A motor's slot holds the sides of two coils that may belong to different phases. This part closes the slot toward the rotor and keeps the two coils apart. It goes in endwise after winding.

Heights are from the shaft's axis, on the slot's centreline:
- The slot's lining has two lips that slope down toward the middle at 23°. Their upper faces are at 54.7 high, 6.4 from the centreline, and they end 2.3 from it.
- Inside the lining the slot is 13.3 wide at its lower corners and peaks at 76.2.
- The undersides of the coils meet at 57.9 and fall away at 15° to each side. Between the coils is a free lane of 4.5.
- The core is 100 long; the lining stands 3 out at each end.
- The winding reaches 130 C and is fed from a 540 V bus.
- Yearly need: 36,000.

The section is the same from end to end, so I saw it from a profile. PPS with 40 % glass insulates, keeps its stiffness at 130 C and slides in without buckling.

The foot is 12.8 mm wide. It rests on each lip over 2.8 mm, sloped at the same 23°, and bridges the mouth between them. Its top follows the coils' undersides with 0.2 mm of play, so it passes the first turns without scraping their enamel. That makes it about 4 mm thick in the middle and 1.3 at the edges.

A blade 1 mm thick rises from the middle to 75.5, just short of the slot's peak, and parts the coils over their whole height. The 4.5 mm lane leaves it ample room.

At 106 mm the wedge is as long as the lining, so the barrier between the coils continues 3 mm past the steel at both ends.

The part in build123d (millimetres):

```python
"""Slot wedge."""

import math
from build123d import *

DRAFT = 1.5
SHEETS = 200
SHEET_T = 0.5
CORE_L = SHEETS * SHEET_T
TEETH = 12
TOOTH_W = 15
TIP_UNDER = 54.6
TIP_SLOPE = 23
LINER_T = 0.25
LINER_CUFF = 3
LINER_L = CORE_L + 2 * LINER_CUFF
WEDGE_W, WEDGE_LAP, WEDGE_PLAY, BLADE_T, BLADE_TOP = 12.8, 2.8, 0.2, 1, 75.5
WIRE_PITCH = 1.5
FIRST_LANE = 56.7


def polar(radius, degrees):
    return radius * math.cos(math.radians(degrees)), radius * math.sin(math.radians(degrees))


def turned(x, y, degrees):
    c, s = polar(1, degrees)
    return x * c - y * s, x * s + y * c


def lean(depth, degrees=DRAFT):
    return depth * math.tan(math.radians(degrees))


HALF_PITCH = 180 / TEETH


def rounded_path(corners, closed=False):
    """A wire through (point, radius) corners, each rounded by its radius."""
    stops = []
    for k, (point, radius) in enumerate(corners):
        if not radius:
            stops.append((point,))
            continue
        back, on = ((corners[j % len(corners)][0] - point).normalized() for j in (k - 1, k + 1))
        half = math.acos(back.dot(on)) / 2
        reach = radius / math.tan(half)
        stops.append((point + back * reach, point + (back + on).normalized() * (radius / math.sin(half) - radius), point + on * reach))
    edges = []
    for k, stop in enumerate(stops):
        if len(stop) == 3:
            edges.append(Edge.make_three_point_arc(*stop))
        if closed or k + 1 < len(stops):
            ahead = stops[(k + 1) % len(stops)][0]
            if (ahead - stop[-1]).length > 1e-6:
                edges.append(Edge.make_line(stop[-1], ahead))
    return Wire(edges)


def outline(corners, plane=Plane.XY):
    """A face from corners (x, y) or (x, y, radius)."""
    return Face(rounded_path([(plane.from_local_coords((c[0], c[1], 0)), c[2] if len(c) > 2 else 0) for c in corners], closed=True))


def mirrored(half):
    """The whole outline from its right half."""
    return half + [(-c[0], *c[1:]) for c in reversed(half) if c[0]]


def beside_tooth(across, height):
    """A point by the flank of a tooth, as seen from the middle of the slot."""
    return turned(-across, height, -HALF_PITCH)


TIP_ROOT = beside_tooth(TOOTH_W / 2, TIP_UNDER)


def under_tip(x, inset=0):
    """A point under a tooth's tip, x from the middle of the slot and inset from the steel."""
    return x, TIP_ROOT[1] - lean(TIP_ROOT[0] - x, TIP_SLOPE) + inset / math.cos(math.radians(TIP_SLOPE))


def wedge_outline():
    """A strip that slides in on the liner's lips, clear of the first turns, and a blade that parts the coils."""
    coil = lambda at: (at, (FIRST_LANE - WIRE_PITCH / 2 - WEDGE_PLAY) / math.cos(math.radians(HALF_PITCH)) - lean(at, HALF_PITCH))
    return mirrored([under_tip(WEDGE_W / 2 - WEDGE_LAP, LINER_T), under_tip(WEDGE_W / 2, LINER_T), (*coil(WEDGE_W / 2), 0.3), (*coil(BLADE_T / 2), 0.5), (BLADE_T / 2, BLADE_TOP, 0.4)])


with BuildPart() as wedge:
    extrude(outline(wedge_outline()), LINER_L, dir=(0, 0, 1))

result = wedge.part
```
